We need the lower clamp for a quadcopter's four arms, which is also the floor of its nose. Measure from the aircraft's centre, x right, y forward.

The arms lie on top at 40.1° to x, are 12 mm wide at 46 mm out, and are held by M3 screws from below at 12 and 39 mm from the centre. Four 6 mm posts stand at (±13, 94.5) and (±13, 53.5), also M3 from below. Two upright camera plates, 2 mm thick, stand at (±10.5, 84). Each has a tab 8.06 mm long that must hold by its own grip. A radio receiver, 11 × 18 mm, is taped down at (0, 56), on a surface that must not conduct. A 2 mm hex key has to reach screws above the plate at (±15.25, ±15.25).

Each arm lifts 25 N at 166 mm. The aircraft lands on this side, in grass. Yearly need: 2,000.

The floor under the receiver must not conduct, which rules out metal and carbon laminate. I rout it from 3 mm phenolic laminate.

Round the arms the outline forms four lobes that end 46 mm out. Forward it becomes a nose that widens at each pair of posts, narrows to 28 mm between them, and ends at y 98.7, just ahead of the front posts.

The camera plates' slots are 2.2 × 8 mm, so the 8.06 mm tabs go in 0.06 mm tight along their length. A round cutter can't leave square corners, so each slot corner has a relief of 0.9 mm radius.

Across the camera plates the slots have 0.2 mm of play. Sheet sold as 2 mm can be 0.1 mm or more over, and a thick plate wouldn't go into a 2 mm slot. The camera keeps the plates' inner faces 19 mm apart, so extra thickness goes outward, where the slot has 0.1 mm to spare: it takes plates up to 2.1 mm thick.

Along the tabs, routing to ±0.05 mm on both parts would give anything from 0.04 mm loose to 0.16 mm tight. I therefore rout the slots' ends in a light finishing pass and hold the length to ±0.02 mm, 7.98 to 8.02 mm, checked with a go/no-go gauge. Of the camera plates' designer I ask tabs 8.04 to 8.08 mm long, in sheet no thicker than 2.1 mm. Every tab is then 0.02 to 0.10 mm tight.

The screw holes are 3.2 mm. Four 4.2 mm holes let the key through. Five hexagonal windows save weight: two pairs at y 72.5 and 33, clear of the receiver, and one at the centre.

The model, in build123d:

```python
"""Bottom plate. Clamps the arm roots from below and runs forward as the floor of the nose."""

import math
from build123d import *

MOTOR_X, MOTOR_Y = 127, 107
ARM_ANGLE = math.degrees(math.atan2(MOTOR_Y, MOTOR_X))
PLATE_T = 3
CHEEK_T = 2
M3_HOLE = 3.2
SIDES = (-1, 1)
POST_X = 13
NOSE_POST_Y = 94.5
FRONT_POST_Y = 53.5
LONG_POSTS = [(s * POST_X, y) for y in (NOSE_POST_Y, FRONT_POST_Y) for s in SIDES]
CORNERS = [(-1, 1), (1, 1), (1, -1), (-1, -1)]  # front left, front right, rear right, rear left
ARM_W = 10
ARM_OUTER, ARM_INNER = 39, 12  # screws along the arm
WAIST, CROTCH = (22, 4), (20, 28.5)  # corners of the clamp plates beside and between the arms
LOBE = 46  # the clamp plates end here along the arm
KEY_HOLE = 4.2  # lets a key reach the stack screws from below
WINDOW_X = 6
WINDOW_CORNER = 0.8
NOSE_WINDOW_Y, FRONT_WINDOW_Y = 74, 34.5
WINDOWS = [(s * WINDOW_X, y) for y in (NOSE_WINDOW_Y, FRONT_WINDOW_Y) for s in SIDES]
FLOOR_WINDOW_R, FLOOR_WINDOWS = 5.5, [(x, y - 1.5) for x, y in WINDOWS] + [(0, 0)]
NOSE_Y = 99
STACK_PITCH = 30.5
STACK = [(i * STACK_PITCH / 2, j * STACK_PITCH / 2) for i, j in CORNERS]
CAMERA_W = 19
CAMERA_Y = 84
TAB_L = 8  # the slot's length, held to 0.02 either way so that every tab grips
SLOT_PLAY = 0.2  # across the cheek, whose sheet can run thick
RELIEF_R = 0.9
CHEEK_X = (CAMERA_W + CHEEK_T) / 2
CHEEKS = [(s * CHEEK_X, CAMERA_Y) for s in SIDES]


def on_arm(along, across, corner=(1, 1)):
    """A place on an arm in the frame's x, y; across counts toward the body's nose or tail."""
    c, s = math.cos(math.radians(ARM_ANGLE)), math.sin(math.radians(ARM_ANGLE))
    return corner[0] * (along * c - across * s), corner[1] * (along * s + across * c)


ARM_SCREWS = [on_arm(u, 0, corner) for corner in CORNERS for u in (ARM_OUTER, ARM_INNER)]
FLARE = [(49, ARM_W / 2), (LOBE, 5.7)]  # the root's straight flare leaves the arm; the clamp plates' corner on it
SWEEP = [(64, -ARM_W / 2), (LOBE, -6.3), (34, -8.2)]  # the root's curved side


def outline(corners):
    """A face from corners (x, y, radius)."""
    with BuildSketch(mode=Mode.PRIVATE) as sketch:
        Polygon(*[c[:2] for c in corners], align=None)
        for x, y, radius in corners:
            if radius:
                fillet(sketch.vertices().sort_by_distance((x, y, 0))[0], radius)
    face = sketch.face()
    return face if face.normal_at().Z > 0 else -face


def both_sides(half):
    return half[::-1] + [(-x, y, r) for x, y, r in half]


def hexagon(radius):
    return outline([(radius * math.sin(k * math.pi / 3), -radius * math.cos(k * math.pi / 3), WINDOW_CORNER) for k in range(6)])


def tab_slot(play=0.0):
    """For a cheek's tab, relieved at the corners; the play is across the cheek only."""
    with BuildSketch(mode=Mode.PRIVATE) as slot:
        Rectangle(CHEEK_T + play, TAB_L)
        with GridLocations(CHEEK_T + play, TAB_L - RELIEF_R * math.sqrt(3), 2, 2):
            Circle(RELIEF_R)
    return slot.sketch


def lobes():
    """Right half of the clamp plates round the arm roots, from the front crotch to the rear one."""
    front = [(*CROTCH, 2), (*on_arm(*FLARE[1]), 3), (*on_arm(*SWEEP[1]), 3), (*on_arm(*SWEEP[2]), 40), (*WAIST, 4)]
    return front + [(x, -y, r) for x, y, r in front[::-1]]


nose = [(16.8, NOSE_Y - 0.3, 2), (16.8, 90, 1), (14, 87, 2), (14, 61, 2), (16.8, 57.5, 2), (18.3, 29, 1.6)]
with BuildPart() as plate:
    with BuildSketch():
        add(outline(both_sides(nose + [(22, 29.3, 3)] + lobes()[1:])))
        with Locations(*FLOOR_WINDOWS):
            add(hexagon(FLOOR_WINDOW_R), mode=Mode.SUBTRACT)
        with Locations(*CHEEKS):
            add(tab_slot(SLOT_PLAY), mode=Mode.SUBTRACT)
    extrude(amount=PLATE_T)
    with Locations(*LONG_POSTS, *ARM_SCREWS):
        Hole(M3_HOLE / 2)
    with Locations(*STACK):
        Hole(KEY_HOLE / 2)

result = plate.part
```
